Design the removable top of a small classroom robot: 3,000 a year, taken off by hand, no tools. Datum: top of the deck, centreline, above the axle; y rearward, z up, mm.

- In front the deck ends at y -61.9 and slopes down at 48° to y -74.5, z -14. M3 nuts sit in this ramp at x ±38.5, 9 up from its foot. The thumb screws have 8 mm heads.
- Deck slots, 8.6 × 2.1, at x ±41, y 53.75.
- Electronics below: 90 wide, y -51 to 30, up to z 22. Ahead of y -39 they reach only z 20, and ahead of y -42 only z 14 between x ±24 and z 10 beyond.
- A sensor carrier 43 wide enters from the front as far as y -54, top at z 13, with leads over it.
- USB and switch at y 30 are reached from behind.
- Tyres begin at x ±53.5.

Add-ons of 150 g bolt on top with M3 screws on a 35 mm square. A child may lean on the middle with 50 N.

A hood on four legs does this. At 3,000 a year it is laser-cut from 1.5 mm aluminium 5052-H32, folded three times and anodised, with no tooling.

The front slopes at the ramp's 48°, so its legs lie flat on it. At the rear, 8 mm tongues drop into the deck slots with 0.3 mm play a side. The thumb-screw holes are slots, 3.6 × 5.2, long up the slope, to take up the scatter of the bends.

The top stands at z 27.5, so its underside clears the electronics by 4 mm. The front arch is 48 wide and passes the 43 mm carrier. The rear arch is 70 wide for the USB lead and switch.

Four M3 holes are tapped straight into the top, beside two cranked slots 6 mm wide. With the feet free to spread, 50 N gives about 1,590 N mm over 86 mm of net width, or 49 MPa, against roughly 160 at yield.

The part in build123d (millimetres):

```python
"""Shell. The origin is on the floor below the axle, so the top of the deck is at z 61.5."""

import math
from build123d import *

SHEET, BEND_R = 1.5, 1.5
BEND_ZONE = SHEET + BEND_R
M3 = 3
CORNER_R = 2
DECK_Z = 61.5
WALL_Y = -74.5
KNEE_Z, SLOPE = 47.5, 48
SHELL_Z, SHELL_HALF, SHELL_LEG = 89, 49, 25
SHELL_REAR, REAR_SLOPE, SHELL_END = 34, 45, 54.5
LEG_GAP, ARCH_FRONT, REAR_LEG = 0.5, 44, 14
ARCH_REAR = 8
TONGUE_X = 41
TONGUE_W = 8
TONGUE_L = 4.5
SLOT_X, SLOT_Y, SLOT_HALF, SLOT_CRANK, SLOT_W, ADD_ON_PITCH = 28.3, -1.5, 20.5, 5.5, 6, 35
THUMB_X = 38.5
THUMB_UP = 9
THUMB_SLOT = (3.6, 5.2)
SIDES = (1, -1)
X = Vector(1, 0, 0)
Z = Vector(0, 0, 1)
RUN = 1 / math.tan(math.radians(SLOPE))
RAMP = Plane((0, WALL_Y, KNEE_Z), x_dir=X, z_dir=Z.rotate(Axis.X, SLOPE))


def both(points):
    """The points and their twins on the other side."""
    return [(side * p[0], *p[1:]) for p in points for side in SIDES]


def whole(half):
    """A symmetric outline from its right half."""
    return [*half, *[(-p[0], *p[1:]) for p in reversed(half)]]


def outline(corners):
    """A face through corners (x, y), rounded where a corner is (x, y, radius)."""
    points = [c[:2] for c in corners]
    if sum(a[0] * b[1] - a[1] * b[0] for a, b in zip(points, points[1:] + points[:1])) < 0:
        points.reverse()
    with BuildSketch(mode=Mode.PRIVATE) as face:
        Polygon(*points, align=None)
        for x, y, radius in [c for c in corners if len(c) > 2]:
            fillet(face.vertices().sort_by_distance((x, y, 0))[0], radius)
    return face.sketch


def folded(path):
    """The section of a folded sheet: path is one face, and the metal lies to its right."""
    points = [Vector(p) for p in path]
    ways = [(b - a).normalized() for a, b in zip(points, points[1:])]
    face, back = [], []
    for point, before, after in zip(points, ways[:1] + ways, ways + ways[-1:]):
        behind = point + (before + after).cross(Z) * SHEET / (1 + before.dot(after))
        turn = before.cross(after).Z
        radii = [(), ()] if abs(turn) < 1e-6 else [(BEND_R,), (BEND_ZONE,)][:: 1 if turn > 0 else -1]
        face.append((point.X, point.Y, *radii[0]))
        back.append((behind.X, behind.Y, *radii[1]))
    return outline(face + back[::-1])


front = Plane(RAMP.from_local_coords((0, LEG_GAP, SHEET)), x_dir=X, z_dir=RAMP.z_dir)
rear = Plane((0, SHELL_REAR, SHELL_Z), x_dir=X, z_dir=Z.rotate(Axis.X, -REAR_SLOPE))
toe, arch = front.origin, SHELL_HALF - SHELL_LEG
heel_z = SHELL_Z - (SHELL_END - SHELL_REAR) * math.tan(math.radians(REAR_SLOPE))
with BuildPart() as shell:
    with BuildSketch(Plane.YZ):
        add(folded([(toe.Y, toe.Z), (toe.Y + (SHELL_Z - toe.Z) * RUN, SHELL_Z), (SHELL_REAR, SHELL_Z), (SHELL_END, heel_z), (SHELL_END, DECK_Z)]))
    extrude(amount=SHELL_HALF, both=True)
    # Arches that leave four legs
    with BuildSketch(front):
        RectangleRounded(2 * arch, 2 * ARCH_FRONT, CORNER_R)
    extrude(amount=-SHEET, mode=Mode.SUBTRACT)
    with BuildSketch(rear):
        with Locations((0, ARCH_REAR + 20)):
            RectangleRounded(2 * (SHELL_HALF - REAR_LEG), 40, CORNER_R)
    extrude(amount=-10, mode=Mode.SUBTRACT)
    fillet(shell.edges().filter_by(Axis((0, 0, 0), RAMP.z_dir)).group_by(Axis.Y)[0], CORNER_R)
    # Tongues that drop into the deck
    with BuildSketch(Plane.XZ.offset(-SHELL_END)):
        for x in (TONGUE_X, -TONGUE_X):
            add(outline([(x + u, *rest) for u, *rest in whole([(TONGUE_W / 2, DECK_Z), (TONGUE_W / 2, DECK_Z - TONGUE_L, CORNER_R)])]))
    extrude(amount=SHEET)
    # Two cranked slots and four tapped holes for add-ons
    with BuildSketch(Plane.XY.offset(SHELL_Z)):
        with Locations((0, SLOT_Y)):
            mitre = SLOT_W / 2 * math.tan(math.radians(22.5))
            inner, outer = SLOT_X - SLOT_W / 2, SLOT_X + SLOT_W / 2
            for side in SIDES:
                add(outline([(side * x, y) for x, y in [(inner, -SLOT_HALF - mitre), (outer, mitre - SLOT_HALF), (outer, SLOT_HALF - mitre), (inner, SLOT_HALF + mitre)]]))
                for end in SIDES:
                    with Locations((side * (SLOT_X + SLOT_CRANK / 2), end * (SLOT_HALF + SLOT_CRANK / 2))):
                        SlotCenterToCenter(SLOT_CRANK * 2**0.5, SLOT_W, rotation=45 * side * end)
            with GridLocations(ADD_ON_PITCH, ADD_ON_PITCH, 2, 2):
                Circle(M3 / 2)
    extrude(amount=-SHEET, mode=Mode.SUBTRACT)
    with BuildSketch(front):
        with Locations(*both([(THUMB_X, THUMB_UP - LEG_GAP)])):
            SlotOverall(THUMB_SLOT[1], THUMB_SLOT[0], rotation=90)  # takes up the scatter of the bends
    extrude(amount=-SHEET, mode=Mode.SUBTRACT)

result = shell.part
```
